An encoder must sit true to a servo motor's shaft, and go back at the same angle after service. This plate carries it, with a small circuit board behind. Datum: the back face of the motor's rear shield, on the axis; 90° is up, seen from the shaft end.

- Shield: recess 68 mm across, 4 deep; three M3 threads, radius 38.5, at 90, 210 and 330°; a 3 mm dowel on the same radius at 250°.
- Encoder, behind the plate: body 46 mm across, pilot 22 x 2.5 mm, 95 g; three M3 threads, radius 18, at 30, 150 and 270°, screwed from the shield's side, heads 5.5 mm across.
- A coupling, 20 mm across, turns in front of the encoder.
- Board: three standoffs on radius 30, at 30, 150 and 270°, with M3 studs 6 mm long.
- The surrounding cover has an inside radius of 45 mm.
- Shield up to 110 °C. Volume: 5,000 a year.

What counts is that the encoder's pilot bore and the spigot in the shield share one axis. Both are turned in one chucking from 6061-T6 bar, with 0.04 mm of play in each fit.

The plate is 85 mm across and only 3 mm thick. That is too thin for the standoffs' 6 mm studs, so the spigot is made a ring from 51 to 68 mm, 3.5 mm high. Radius 30 falls inside it, and there the threads find 6.5 mm of metal. The room within the ring takes the coupling and the heads of the encoder's screws.

Plain 3.4 mm holes take the screws into shield and encoder. The hole for the dowel, 3.2 mm, lies between two screws, so the plate fits at one angle only. Aluminium matches the shield's growth with heat, and the spigot stays centred when warm.

CAD program (CadQuery, mm):

```python
"""Encoder plate."""

import math
import cadquery as cq

LEAD_IN = 0.5
SLIP = 0.04  # mean play of a small pilot
DOWEL_SLIP_D = 3.2
M3_HOLE = 3.4
RECESS_D = 68
PLATE_D, PLATE_T, PLATE_SPIGOT_L, PLATE_RECESS, PLATE_SCREW_R = 85, 3, 3.5, 51, 38.5
ENCODER_PILOT = 22
ENCODER_SCREW_R = 18
STANDOFF_R = 30
STANDOFF_ANGLES, PLATE_ANGLES, PLATE_DOWEL_ANGLE = [30, 150, 270], [90, 210, 330], 250


def polar(r, angle):
    return r * math.cos(math.radians(angle)), r * math.sin(math.radians(angle))


def ring_of(r, angles):
    return [polar(r, angle) for angle in angles]


def turned(corners):
    """A body of revolution about z, from (radius, z) corners."""
    return cq.Workplane("XZ").polyline(corners).close().revolve(360, (0, 0, 0), (0, 1, 0))


def plate_corners():
    spigot, bore, r = (RECESS_D - SLIP) / 2, ENCODER_PILOT / 2, PLATE_D / 2
    return [(bore, 0), (PLATE_RECESS / 2, 0), (PLATE_RECESS / 2, PLATE_SPIGOT_L), (spigot - LEAD_IN, PLATE_SPIGOT_L), (spigot, PLATE_SPIGOT_L - LEAD_IN),
            (spigot, 0), (r, 0), (r, -PLATE_T), (bore + 0.3, -PLATE_T), (bore, 0.3 - PLATE_T)]


plate = (
    turned(plate_corners())
    .copyWorkplane(cq.Workplane("XY", origin=(0, 0, PLATE_SPIGOT_L)))
    .pushPoints(ring_of(PLATE_SCREW_R, PLATE_ANGLES) + ring_of(ENCODER_SCREW_R, STANDOFF_ANGLES))
    .hole(M3_HOLE)
    .pushPoints(ring_of(STANDOFF_R, STANDOFF_ANGLES))
    .hole(3)
    .pushPoints([polar(PLATE_SCREW_R, PLATE_DOWEL_ANGLE)])
    .hole(DOWEL_SLIP_D)
)

result = plate
```
